A robot's upper arm is a fork with two flat cheeks, and each cheek needs a cover. With the elbow axis as datum, both rims have the same outline, symmetric about the arm's centreline: a 49 mm radius round the axis, sides that draw in to 46.3 mm at 58 mm below it and return to 49 at 137 below, and a rounded foot that ends 189 below. M4 tapped holes lie 42 mm either side of the centreline, level with the axis and 120 mm below it. Behind the left cover a belt drive stands 9.7 mm proud of the rim, from a 21 mm radius on the axis to a 15.5 mm radius 157 mm below. Behind the right one runs a cable bundle about 15 mm thick, centred 2.5 mm outside the rim. Nothing may stand more than 25 mm off the rim. Expect knocks in a moulding shop. The need is 3,000 a year.

Both cheeks share one symmetric outline and one set of holes, so a single cover fits left and right. One mould then makes all 3,000, and the technicians stock one spare.

Both sides ask for nearly the same depth: 9.7 mm for the belt drive and about 10 for the cables. The inside is 11.5 mm deep, which clears them by 1.8 and about 1.5 mm, and the face is 2.5 mm thick, so the cover stands 14 mm off the rim. It is injection moulded in ABS, which stands knocks.

The sides lean in by 8.2 mm from rim to face, so the moulding comes off its core without slides. At the rim the wall is 2.2 mm. Each screw has a pocket open toward the nearest edge, with a 3 mm floor under the head, and the pockets widen outward for release. Their walls inside stay near the edge, clear of the belt that runs down the middle.

The part in CadQuery (millimetres):

```python
"""Arm cover. Its rim lies on z = 0 and its face looks along +z; y runs up the arm, and the elbow axis is at x = 0, y = UPPER_ARM."""

import math
import cadquery as cq

UPPER_ARM = 250
CLEAR = {2.5: 2.9, 3: 3.4, 4: 4.5, 5: 5.5, 6: 6.6, 8: 9}


def polar(r, angle, at=(0, 0)):
    return at[0] + r * math.cos(math.radians(angle)), at[1] + r * math.sin(math.radians(angle))


def swung(points, angle=0, at=(0, 0)):
    c, s = polar(1, angle)
    return [(at[0] + u * c - v * s, at[1] + u * s + v * c, *more) for u, v, *more in points]


COVER_DEPTH = 14
FORK_R = 49
ARM_CHEEK = [(9, 86, 25), (18.9, 101, 30), (-251, 113, 300), (546.3, 192, -500), (0, UPPER_ARM, FORK_R),
             (-546.3, 192, -500), (251, 113, 300), (-18.9, 101, 30), (-9, 86, 25)]
ARM_COVER_SCREWS = [(42, UPPER_ARM, 0), (-42, UPPER_ARM, 180), (42, 130, 0), (-42, 130, 180)]


def wrap(circles, inset=0):
    """The outline around circles (x, y, r), taken anticlockwise, and the tangents between them; r < 0 is a hollow, r = 0 a corner."""
    rings = [(x, y, r - inset) for x, y, r in circles]
    pairs = list(zip(rings, rings[1:] + rings[:1]))
    ways = [math.degrees(math.atan2(b[1] - a[1], b[0] - a[0]) - math.acos((a[2] - b[2]) / math.dist(a[:2], b[:2])))
            for a, b in pairs]
    outline = cq.Workplane("XY").moveTo(*polar(rings[0][2], ways[-1], rings[0]))
    for k, (a, b) in enumerate(pairs):
        if a[2]:
            sweep = (ways[k] - ways[k - 1]) % math.copysign(360, a[2])
            outline = outline.threePointArc(polar(a[2], ways[k - 1] + sweep / 2, a), polar(a[2], ways[k], a))
        outline = outline.lineTo(*polar(b[2], ways[k], b))
    return outline.wire().val()


def ear(x, y, way, r, reach=20):
    """A round-ended tongue from (x, y) outward: a screw's boss in a rim, or its pocket in a cover."""
    return wrap([(x, y, r), *swung([(reach, -r, 0), (reach, r, 0)], way, (x, y))])


def taper(*levels):
    """Lofts straight from each (height, outline) to the next."""
    wires = [outline.moved(cq.Location((0, 0, z))) for z, outline in levels]
    return cq.Workplane(obj=cq.Solid.makeLoft(wires, True))


COVER_WALL = 2.5
COVER_SEAT = 3
COVER_R = COVER_WALL / 2


def blunted(hollow, radius):
    """A cover's room with its ridges rounded, but for those of its open side: they are the moulding's inside corners."""
    body = hollow.solids()
    solid = body.val()
    faces = [(face, face.Edges()) for face in body.faces("not <Z").vals()]

    def is_ridge(edge):
        middle = edge.positionAt(0.5)
        normals = [face.normalAt(middle) for face, edges in faces if any(edge.isSame(e) for e in edges)]
        if len(normals) != 2:
            return False
        a, b = normals
        return a.getAngle(b) > math.radians(20) and not solid.isInside(middle + (a - b).normalized() * 0.05)

    return body.edges().filter(is_ridge).fillet(radius)


def screw_pockets(body, screws, d, r, seat, top, radius=COVER_R):
    for x, y, way in screws:
        recess = taper((seat, ear(x, y, way, r)), (top, ear(x, y, way, r + 0.12 * (top - seat))))
        body = body.cut(recess.edges("<Z").fillet(radius))
    holes = (
        cq.Workplane("XY", origin=(0, 0, -1))
        .pushPoints([(x, y) for x, y, way in screws])
        .circle(CLEAR[d] / 2)
        .extrude(seat + 2)
    )
    return body.cut(holes)


def pocket_walls(body, screws, r, top):
    for x, y, way in screws:
        body = body.cut(taper((-1, ear(x, y, way, r)), (top, ear(x, y, way, r + 0.12 * (top + 1)))))
    return body


def side_cover(cheek, screws):
    """Outside and room of a cheek's cover: a bevelled rim that rounds into a flat face."""
    outside = taper(*[(z, wrap(cheek, inset)) for z, inset in ((0, 0), (1.5, 0.1), (12.4, 5.2), (13.6, 6.5), (COVER_DEPTH, 8.2))])
    outside = screw_pockets(outside, screws, 4, 6, COVER_SEAT, COVER_DEPTH + 1)
    room = taper((0, wrap(cheek, 2.2)), (COVER_DEPTH - COVER_WALL, wrap(cheek, 7.5)))
    room = pocket_walls(room, screws, 7.8, COVER_DEPTH)
    return outside, blunted(room, COVER_R)


outside, room = side_cover(ARM_CHEEK, ARM_COVER_SCREWS)
result = outside.cut(room)
```
